- Trips inductive switches along the side of a linear table as the carriage passes.
- Carriage side face (x = 0): M3 threads 64.5 mm above the machine bed, at 0, ±15 and ±65 mm from the carriage's middle. The carriage's top is at 70 mm.
- Switches on the fixed base: sensing faces 7 mm out from that plane, 7 mm across, centred 35 mm above the bed; range 2.5 mm on steel.
- Screw heads on the base stand 5.5 mm out, at a height of 44 mm.
- An end switch trips 0.5 mm past the travel and must stay tripped for the remaining 27.5 mm to the hard stop.
- Speeds up to 880 mm/s, with sharp stops.
- 1,000 a year, indoors, where hands may brush against it.

Inductive switches see steel best, so this is a bent steel sheet, 1.5 mm thick, laser cut and zinc plated. At 1,000 a year no press tool is needed.

From the carriage's side the sheet drops, steps outward through two 45° bends, and hangs down in front of the switches. The inner face is 8.2 mm out. That leaves 1.2 mm to the sensing faces, about half their range, and 2.7 mm to the screw heads. The lower edge is 31 mm above the bed, just below the sensing face, which ends at 31.5 mm.

Length follows from the overrun. After the front edge trips a switch, the flag moves on by up to 27.5 mm. At 50 mm long it still trails 22.5 mm behind the switch's centre, so the signal cannot drop out before the stop.

Two 3.4 mm holes at ±15 mm keep it from turning. The top edge stays 1.5 mm below the carriage's top, and 2 mm radii take the points off the corners. That alone would not spare the user's hands, since laser cutting leaves the edges sharp. So they are deburred and rounded by 0.3 mm on both faces, all round the outline, while the sheet is still flat; bending and plating follow. The inner face stays flat down to 31.3 mm, which still covers the sensing face.

CAD program (FreeCAD, mm):

```python
"""Sensor flag. The face on the carriage's side lies at x = 0."""

import math
import FreeCAD as App
import Part
from FreeCAD import Vector

CLEAR = {3: 3.4, 4: 4.5, 5: 5.5, 6: 6.6}
SIDE_HOLES = (-65, -15, 0, 15, 65)
SIDE_Z = 64.5
FLAG_L, FLAG_T, FLAG_R, FLAG_TOP, FLAG_STEP_Z, FLAG_OUT, FLAG_BOTTOM = 50, 1.5, 1.5, 68.5, 58.5, 8.2, 31
FLAG_SCREW_Y, FLAG_CORNER, FLAG_ANGLE = SIDE_HOLES[3], 2, 45
FLAG_EDGE_R = 0.3  # on the laser-cut edges, which hands may brush against


def paired(*points):
    """Each (x, other) on both sides of the centre plane."""
    return [(side * x, other) for x, other in points for side in (-1, 1)]


def edges_at(shape, *centres):
    """The edges whose centres lie at the given points."""
    return [e for e in shape.Edges if any(e.CenterOfMass.distanceToPoint(c) < 1e-4 for c in centres)]


angle = math.radians(FLAG_ANGLE)
knee, shift = FLAG_STEP_Z - FLAG_OUT / math.tan(angle), FLAG_T * math.tan(angle / 2)
corners = [(0, FLAG_TOP), (0, FLAG_STEP_Z), (FLAG_OUT, knee), (FLAG_OUT, FLAG_BOTTOM), (FLAG_OUT + FLAG_T, FLAG_BOTTOM),
           (FLAG_OUT + FLAG_T, knee + shift), (FLAG_T, FLAG_STEP_Z + shift), (FLAG_T, FLAG_TOP)]
points = [Vector(x, -FLAG_L / 2, z) for x, z in corners]
flag = Part.Face(Part.makePolygon(points + points[:1])).extrude(Vector(0, FLAG_L, 0))

# the bends, inside and outside
flag = flag.makeFillet(FLAG_R, edges_at(flag, Vector(FLAG_OUT, 0, knee), Vector(FLAG_T, 0, FLAG_STEP_Z + shift)))
flag = flag.makeFillet(FLAG_R + FLAG_T, edges_at(flag, Vector(0, 0, FLAG_STEP_Z), Vector(FLAG_OUT + FLAG_T, 0, knee + shift)))

tips = [Vector(x + FLAG_T / 2, y, z) for x, z in ((0, FLAG_TOP), (FLAG_OUT, FLAG_BOTTOM)) for y in (-FLAG_L / 2, FLAG_L / 2)]
flag = flag.makeFillet(FLAG_CORNER, edges_at(flag, *tips))
flag = flag.makeFillet(FLAG_EDGE_R, edges_at(flag, Vector(0, 0, FLAG_TOP), Vector(FLAG_T, 0, FLAG_TOP)))  # from the top edges it runs on round the whole outline of both faces

for y, z in paired((FLAG_SCREW_Y, SIDE_Z)):
    flag = flag.cut(Part.makeCylinder(CLEAR[3] / 2, FLAG_T + 2, Vector(-1, y, z), Vector(1, 0, 0)))

result = flag
Part.show(result)
```
